A navigation sensor on a driverless truck stands on a portal over the screen, and this is the portal's crosspiece. Measured from its middle, it lies on two upright tubes, 50 mm wide and 40 mm deep, centred at ±289 mm. Brace plates are welded outside the uprights, with inner faces at ±314 mm. On top sits the sensor head's base plate, 380 x 190 mm, whose middle lies 57 mm ahead of the crosspiece's. Its cable hole is over the crosspiece, 125 mm left of the middle, and a rubber grommet lines plate and crosspiece there. The head weighs about 6 kg and must not tremble as the truck drives. Four leads, up to 5 mm thick, run from it down inside the left upright. The truck is built 300 times a year.

The leads have to get from a hole near the middle to an upright at the end, so the crosspiece should be a duct as well as a beam. A square tube is both. I saw 40 x 40 x 4 mm tube in S235 to 628 mm, so that it covers both uprights, ends flush with their outer faces, and is closed at its ends by the brace plates.

Two holes of 25 mm make the cable way: one in the top wall at 125 mm left, under the base plate's hole, and one in the bottom wall over the left upright's middle. The lower one has no grommet, and none can be fitted once the tube is welded. The leads hang over its edges, and would chafe on square ones as the truck drives. Both edges are therefore rounded to 1 mm before welding; the inner one is reached with a file through the tube's open end, 25 mm from the hole's middle.

Stiffness is ample. With 60 N in the middle of a 578 mm span, the tube sags by 60 x 578³ / (48 x 206,000 x 116,000) = 0.01 mm. The head's weight acts 57 mm ahead of the tube and twists it too: each half carries 60 x 57 / 2 = 1,710 N mm over 289 mm, and turns by 1,710 x 289 / (79,000 x 187,000) = 0.00003 rad, which lowers the head's middle by another 0.002 mm. The 4 mm wall also welds easily to the uprights and to the base plate.

The part in CadQuery (millimetres):

```python
"""Gantry bar."""

import cadquery as cq

SHIM = 1
MAST_HALF = 311
POST_W = 50
POST_D = 40
POST_T = 4
BAR_H = 40
STAY_SHIMS = 3
GANTRY_HALF = MAST_HALF + STAY_SHIMS * SHIM
POST_X = GANTRY_HALF - POST_W / 2
CABLE_HOLE = 25


def bore(d, depth, point):
    return cq.Workplane("XY", origin=point).circle(d / 2).extrude(depth)


def box_tube(w, d, wall, length):
    inside = (
        cq.Workplane("XY")
        .box(length, d - 2 * wall, w - 2 * wall)
        .edges("|X")
        .fillet(0.5 * wall)
    )
    return cq.Workplane("XY").box(length, d, w).edges("|X").fillet(1.5 * wall).cut(inside)


HEAD_CABLE_X = -125
EDGE_R = 1

bar = (
    box_tube(BAR_H, POST_D, POST_T, 2 * GANTRY_HALF)
    .cut(bore(CABLE_HOLE, POST_T, (-POST_X, 0, -BAR_H / 2)))
    .edges("%CIRCLE")
    .edges(cq.selectors.RadiusNthSelector(-1))
    .fillet(EDGE_R)  # the leads hang over this hole's edges, without a grommet
    .cut(bore(CABLE_HOLE, -POST_T, (HEAD_CABLE_X, 0, BAR_H / 2)))
)

result = bar
```
